The driver holds a door key by this grip, often with wet or gloved fingers, and turns it with 0.37 N m in normal use and up to 1 N m when forcing it. It is fixed for good to a plated brass heel 15 mm wide, 21 mm long and 2.5 mm thick, with two 4.5 mm holes 11 mm apart. Taking the lock's front face as datum, the heel runs from 6.5 to 27.5 mm in front, and a 9.6 mm neck leads back from it into the lock. The lock's trim ring stands 1.25 mm proud of the datum. A ring of 0.8 mm wire must pass through the grip to join two keys. It is dropped, pocketed and left in the sun; 200,000 a year.

Moulding the grip straight over the heel saves an assembly step, and the plastic fills the two holes and can't pull off. PP is cheap, tough when dropped, though less so in hard frost, and unharmed by water. Sunlight makes plain PP brittle, so the grade must be UV-stabilised.

The grip is 24 mm wide, so 0.37 N m takes about 15 N from finger and thumb. It is 36 mm long and 4.5 mm thick, which leaves an even 1.0 mm over both faces of the heel and 4.5 mm at each side. It starts 3 mm in front of the lock and clears the trim ring by 1.75 mm.

The ring's hole is 4.2 mm, beyond the heel, with 3.4 mm of plastic between them. Its edges are rounded by 1 mm, and the outer edges by 1.8 mm.

For wet fingers, each face carries 94 low domes, 1.6 mm across and 0.4 mm high.

CAD program (CadQuery, mm):

```python
"""Key head."""

import cadquery as cq

BLADE_T, NECK_W = 2.5, 9.6
SHOULDER_Z, BLANK_R = -6.6, 1.1
HEAD_L, HEAD_W, HEAD_T, HEAD_Z, HEAD_CORNER, HEAD_EDGE = 36, 24, 4.5, 21, 9.5, 1.8
EYE_D, EYE_AT, EYE_EDGE = 4.2, 12, 1
HEEL_L, HEEL_W, HEEL_Z, ANCHOR_D, ANCHOR_PITCH = 21, 15, 17, 4.5, 11
DOT_D, DOT_H, DOT_PITCH, ROW_PITCH = 1.6, 0.4, 2.65, 2.3
DOT_ROWS = [(-4.5, 8), (-4, 8), (-2.5, 6), (-3, 7), (-2.5, 6)]  # from the middle row outward: first dot in pitches, dots
CORNER_DOTS = [(8.7, 9.3), (7.3, 11.7), (5.3, 13.6), (2.8, 14.8), (5.7, 10.3), (3.8, 12.2), (4.3, 8.9)]  # across, along
END_DOTS = [(1.4, -13.4), (-1.4, -13.4), (0, 8.7), (0, 15.3)]


def make_key_blade():
    """The heel and neck of the key blank; the neck runs on past the head, to the blade's shoulder."""
    neck, heel = NECK_W / 2, HEEL_Z - HEEL_L / 2
    half = [(neck, SHOULDER_Z), (neck, heel), (HEEL_W / 2, heel), (HEEL_W / 2, heel + HEEL_L)]
    return (
        cq.Workplane("XZ", origin=(0, -BLADE_T / 2, 0))
        .polyline(half + [(-u, z) for u, z in half[::-1]])
        .close()
        .extrude(-BLADE_T)
        .edges("|Y")
        .fillet(BLANK_R)
        .pushPoints([(0, HEEL_Z - ANCHOR_PITCH / 2), (0, HEEL_Z + ANCHOR_PITCH / 2)])
        .hole(ANCHOR_D)
    )


def grip():
    dots = [
        (row * ROW_PITCH, (DOT_ROWS[abs(row)][0] + i) * DOT_PITCH)
        for row in range(1 - len(DOT_ROWS), len(DOT_ROWS))
        for i in range(DOT_ROWS[abs(row)][1])
    ]
    dots += [(i * x, j * z) for x, z in CORNER_DOTS for i in (1, -1) for j in (1, -1)] + END_DOTS
    dot_r = (DOT_D**2 / 4 + DOT_H**2) / (2 * DOT_H)
    dot_y = HEAD_T / 2 + DOT_H - dot_r

    head = (
        cq.Workplane("XZ", origin=(0, -HEAD_T / 2, HEAD_Z))
        .circle(HEAD_L / 2)
        .extrude(-HEAD_T)
        .intersect(cq.Workplane("XY", origin=(0, 0, HEAD_Z)).box(HEAD_W, 2 * HEAD_T, HEAD_L + 1))
        .edges("|Y")
        .fillet(HEAD_CORNER)
        .faces("|Y")
        .edges()
        .fillet(HEAD_EDGE)
        .pushPoints([(0, EYE_AT)])
        .hole(EYE_D)
    )
    head = (
        head.edges("%CIRCLE")
        .filter(lambda e: abs(e.radius() - EYE_D / 2) < 1e-4)
        .fillet(EYE_EDGE)
    )
    for side in (1, -1):
        head = head.union(
            cq.Workplane("XZ", origin=(0, -side * dot_y, HEAD_Z))
            .pushPoints(dots)
            .sphere(dot_r, direct=(0, 0, side), angle1=10, angle2=90, combine=False)
        )
    return head


result = grip().cut(make_key_blade())
```
